Parents change the cells of a soft toy here, and a child of three must not be able to. The door closes a bay of 56.6 × 46 mm; its centre, on the face of the battery box, is the datum.

Three AA cells lie side by side along x, 15.2 mm apart, their undersides 0.55 to 0.65 mm above the face. Springs press them endwise, so the door carries only their 69 g and must stop them dropping.

The frame round the door is 3.3 mm thick, down to the table. Its opening is 59.6 × 49.8 mm, with a bay 14.8 mm wide reaching y 32.9. At x ±12 it has pockets 8.6 mm wide, reaching y -27.2 and 1.4 mm deep from the face. An M2.5 thread is ready at x 0, y 28.6, starting 0.5 mm above the face; its screw has a 5 mm head, 2.1 mm high, and must not get lost. 50,000 a year.

A snap alone would open to a child's fingers, so the door hooks in at one edge and is screwed at the other. It is a flat ABS moulding of 59 × 49 mm, 1.8 mm thick, with 0.3 to 0.4 mm of play in the frame.

Two tabs, 8 mm wide and 1.1 mm thick, stand out 2.2 mm from the edge and reach into the frame's pockets. They are thinner than the plate so that the door can be tipped in.

An ear at the far edge carries the screw. Its hole is 2.9 mm, so a small retaining washer on the thread keeps the screw with the door. A shallow recess leaves 1.1 mm under the head, which then ends at 3.2 mm, just clear of the table.

On the inner face two ribs, 0.5 mm high, run across all three cells and keep them from sagging. The gate is on that face, between two cells, where a mark does no harm.

The model, in build123d:

```python
"""Battery door."""

import math
from build123d import *

DRAFT = 1
CLEAR_D = 2.9
HEAD_ROOM_D = 5.6
BAY = (56.6, 46)
CELL_D = 14.3
CELL_Z = 7.8
DOOR = (59, 49)
DOOR_T = 1.8
DOOR_TAB = (8, 2.2, 1.1)
DOOR_TAB_X = 12
DOOR_SCREW_Y = 28.6
DOOR_EAR = (14, 16)


def zone(x=(-300, 300), y=(-300, 300), z=(-300, 300)):
    """The box between these limits."""
    return Solid.make_box(x[1] - x[0], y[1] - y[0], z[1] - z[0], Plane((x[0], y[0], z[0])))


def peg(d, z0, z1, at=(0, 0), draft=DRAFT):
    """A round feature, d across at z0, that narrows with the draft toward z1 (a negative draft widens it)."""
    way, length = math.copysign(1, z1 - z0), abs(z1 - z0)
    base = Plane((*tuple(at)[:2], z0), x_dir=(0.6, 0.8, 0), z_dir=(0, 0, way))
    if not draft:
        return Solid.make_cylinder(d / 2, length, base)
    return Solid.make_cone(d / 2, d / 2 - length * math.tan(math.radians(draft)), length, base)


def about(middle, size):
    return middle - size / 2, middle + size / 2


with BuildPart() as door:
    with BuildSketch():
        RectangleRounded(*DOOR, 1)
        with Locations((0, DOOR[1] / 2)):
            RectangleRounded(*DOOR_EAR, 3)
    extrude(amount=-DOOR_T)
    with BuildSketch():
        with Locations(*((side * DOOR_TAB_X, -DOOR[1] / 2) for side in (1, -1))):
            Rectangle(DOOR_TAB[0], 2 * DOOR_TAB[1])
    extrude(amount=-DOOR_TAB[2])
    add([peg(CLEAR_D, 0, -DOOR_T, (0, DOOR_SCREW_Y), 0), peg(HEAD_ROOM_D, -DOOR_TAB[2], -DOOR_T, (0, DOOR_SCREW_Y), 0)], mode=Mode.SUBTRACT)
    for side in (1, -1):  # ribs that keep the cells up
        add(zone(about(side * DOOR_TAB_X, 1.2), about(0, BAY[1] - 4), (0, CELL_Z - CELL_D / 2 - 0.15)))

result = door.part
```
